Inside a robot's wrist this shaft carries torque between a bevel gear at one end and a belt pulley or a reducer's input gear at the other, at up to 3,760 rpm and 28 N m. From the outer face of the first bearing, two 25 × 47 × 12 ball bearings lie at 0 to 12 and 80 to 92 mm; the gear's hub bears on the first and the pulley's on the second, both with 20 mm bores and keyways for 6 mm keys, and a 30 mm lip seal runs at 14.5 to 21.5 mm to keep oil from the belt. The belt pulls sideways with 1,200 N at 115 mm, and 300 shafts are needed a year.

The seal sets the middle of the shaft: a 30 mm collar fills the space between the bearings and serves as their shoulder too. The lip runs on it at π × 0.030 × 3,760 / 60 = 5.9 m/s, so the collar is induction hardened and ground. The ends stay tough.

Each 25 mm journal stops 0.5 mm short of its bearing's outer face. The hub then presses on the bearing ring and not on the shaft, and clamps it against the collar.

The stubs are 20 mm across and 30 mm long, each with a keyseat 20 mm long and 3.5 mm deep that stays clear of the root. There the belt gives 1,200 N × 23.5 mm = 28 N m, or 36 MPa in bending.

42CrMo4, bought quenched and tempered, takes both the load and the local hardening. The shaft is turned, keyseated and ground between centres. Both halves are alike, so it fits either way round.

The model, in build123d:

```python
"""Middle cross shaft."""

import math
from functools import cache
from typing import NamedTuple
from build123d import *

HERE = Location()
CUT = Mode.SUBTRACT


class Cut(NamedTuple):
    """A machined feature, repeated at each spot of a face whose z points out of the metal.

    face: clears a disc, or a (length, width) rectangle, to `depth` above the face. seat: a fitting bore with a lead-in.
    pocket: a flat-bottomed round or (length, width, radius) recess. drill, tap, ream: holes. notch: a 90 degree cone.
    """

    kind: str
    at: Location
    size: float | tuple
    depth: float
    spots: tuple | list = ((0, 0),)
    through: bool = False
    pitch: float = 0  # of a fine thread

    def places(self, lift=0):
        return [self.at * Pos(x, y, lift) for x, y in self.spots]


LEAD_IN = 0.6
TIGHT = 0.03  # of press fits, on the diameter
SNUG = 0.012  # of ball bearings' rings, on the diameter
PITCH = {3: 0.5, 4: 0.7, 5: 0.8, 6: 1, 8: 1.25, 10: 1.5, 12: 1.75, 16: 2, 20: 2.5, 24: 3}
TAP_DRILL = {3: 2.5, 4: 3.3, 5: 4.2, 6: 5, 8: 6.8, 10: 8.5, 12: 10.2, 16: 14, 20: 17.5, 24: 21}
DRILL_POINT = 140
KEYS = {6: (6, 3.5, 2.8), 8: (5, 3.1, 2), 10: (8, 5, 3.3), 12: (8, 5, 3.3)}  # DIN 6885 by width: height, depth in shaft, depth in hub
KEY_LENGTH = {6: 20, 8: 28, 12: 22}
BEARINGS = {"6005": (25, 47, 12), "6204": (20, 47, 14), "6208": (40, 80, 18), "6012": (60, 95, 18), "6016": (80, 125, 22)}
SEALS = {"Shaft seal": (72, 95, 10), "Shaft seal 20": (20, 26, 4), "Shaft seal 30": (30, 40, 7), "Shaft seal 40": (40, 52, 7), "Shaft seal 80": (80, 100, 10)}
FORK_TOP = 142
FORK_UNDER = -135
CHEEK_THICK = 33
CHEEK_OUTER = FORK_UNDER - CHEEK_THICK
MITRE_BACK = 58
CARTRIDGE_LIP = 8
CARTRIDGE_LENGTH = {"Short": 28, "Middle": FORK_TOP - MITRE_BACK, "Long": -CHEEK_OUTER - MITRE_BACK}
CARTRIDGE_NOSE_LENGTH = {"Short": 16, "Middle": 0, "Long": 0}
STUB, STUB_LENGTH = 20, 30


def rod(diameter, z0, z1, at=HERE, mode=Mode.ADD):
    with Locations(at * Pos(0, 0, (z0 + z1) / 2)):
        Cylinder(diameter / 2, abs(z1 - z0), mode=mode)


def outline(points, plane=Plane.XY):
    """A sketch through corners (x, y), or (x, y, radius) where they are rounded."""
    with BuildSketch(plane) as sketch:
        turn = sum(a[0] * b[1] - a[1] * b[0] for a, b in zip(points, [*points[1:], points[0]]))
        Polygon(*[p[:2] for p in points][:: 1 if turn > 0 else -1], align=None)
        for x, y, radius in (p for p in points if len(p) > 2 and p[2]):
            fillet(sketch.vertices().sort_by_distance((x, y, 0))[0], radius)
    return sketch.sketch


def slab(points, z0, z1, at=HERE, mode=Mode.ADD, taper=0):
    plane = Plane(at * Pos(0, 0, z0))
    extrude(outline(points, plane), abs(z1 - z0), dir=plane.z_dir * math.copysign(1, z1 - z0), taper=taper, mode=mode)


def oblong(x0, x1, y0, y1, radius=0):
    return [(x0, y0, radius), (x1, y0, radius), (x1, y1, radius), (x0, y1, radius)]


def centred(length, width, radius=0):
    return oblong(-length / 2, length / 2, -width / 2, width / 2, radius)


def turned(profile, at=HERE, mode=Mode.ADD, arc=360):
    """Revolves corners (radius, z) about the frame's z."""
    revolve(outline(profile, Plane(at * Rot(X=90))), Axis(at.position, Plane(at).z_dir), arc, mode=mode)


def pilot_hole(cut):
    """Diameter and full depth of the drill that opens a hole."""
    if cut.kind == "tap":
        return cut.size - cut.pitch if cut.pitch else TAP_DRILL[cut.size], cut.depth + (0 if cut.through else 3 * PITCH[cut.size])
    if cut.kind == "notch":
        return 2, cut.depth
    if cut.kind == "ream":
        return cut.size - 0.2, cut.depth + (0 if cut.through else 0.6)
    return cut.size, cut.depth


@cache
def removed_by(kind, size, depth, through):
    """The metal that one feature takes away."""
    with BuildPart() as metal:
        if kind == "face" and isinstance(size, tuple):
            slab(centred(*size), 0, depth)
        elif kind == "face":
            rod(size, 0, depth)
        elif isinstance(size, tuple):
            with BuildSketch():
                SlotOverall(*size[:2]) if 2 * size[2] == size[1] else RectangleRounded(*size)
            extrude(amount=-depth)
        elif kind == "seat":
            turned([(0, 0), (size / 2 + LEAD_IN, 0), (size / 2, -LEAD_IN), (size / 2, -depth), (0, -depth)])
        elif kind == "pocket" or through:
            rod(size, -depth, 0)
        else:
            drill, deep = pilot_hole(Cut(kind, HERE, size, depth))
            point = drill / 2 / math.tan(math.radians(DRILL_POINT / 2))
            turned([(0, 0), (drill / 2, 0), (drill / 2, -deep), (0, -deep - point)])
            turned([(0, 0), (size / 2, 0), (0, -size / 2)]) if kind == "notch" else rod(size, -depth, 0)
    return metal.part


def machine(*cuts):
    for cut in cuts:
        metal = removed_by(cut.kind, cut.size, cut.depth, cut.through)
        with Locations(*cut.places()):
            add(metal, mode=CUT)


def keyseat(diameter, z, width):
    """The seat of a parallel key on the +x side of a shaft along z."""
    return Cut("pocket", Pos(diameter / 2 + 1, 0, z) * Rot(Y=90), (KEY_LENGTH[width], width, width / 2), KEYS[width][1] + 1)


def lathe_piece(profile, *cuts):
    with BuildPart() as piece:
        turned(profile)
        machine(*cuts)
    return piece.part


def cartridge_end(size):
    return CARTRIDGE_LENGTH[size] + CARTRIDGE_LIP + CARTRIDGE_NOSE_LENGTH[size]


def cross_shaft_profile(size):
    """The collar between the bearings is the lip seal's track: induction hardened to 56 HRC and ground (DIN 3760)."""
    (bore, _, width), end = BEARINGS["6005"], cartridge_end(size)
    stub, journal, collar = (STUB + TIGHT) / 2, (bore + SNUG) / 2, SEALS["Shaft seal 30"][0] / 2
    half = [(0, -STUB_LENGTH), (stub - LEAD_IN, -STUB_LENGTH), (stub, 1 - STUB_LENGTH), (stub, 0.5)]
    half += [(journal - LEAD_IN, 0.5), (journal, 1.5), (journal, width), (collar - LEAD_IN, width), (collar, width + 1)]
    return half + [(r, end - z) for r, z in half[::-1]]


def cross_shaft_keyseats(size):
    return [keyseat(STUB, z, 6) for z in (-STUB_LENGTH / 2, cartridge_end(size) + STUB_LENGTH / 2)]


result = lathe_piece(cross_shaft_profile('Middle'), *cross_shaft_keyseats('Middle'))
```
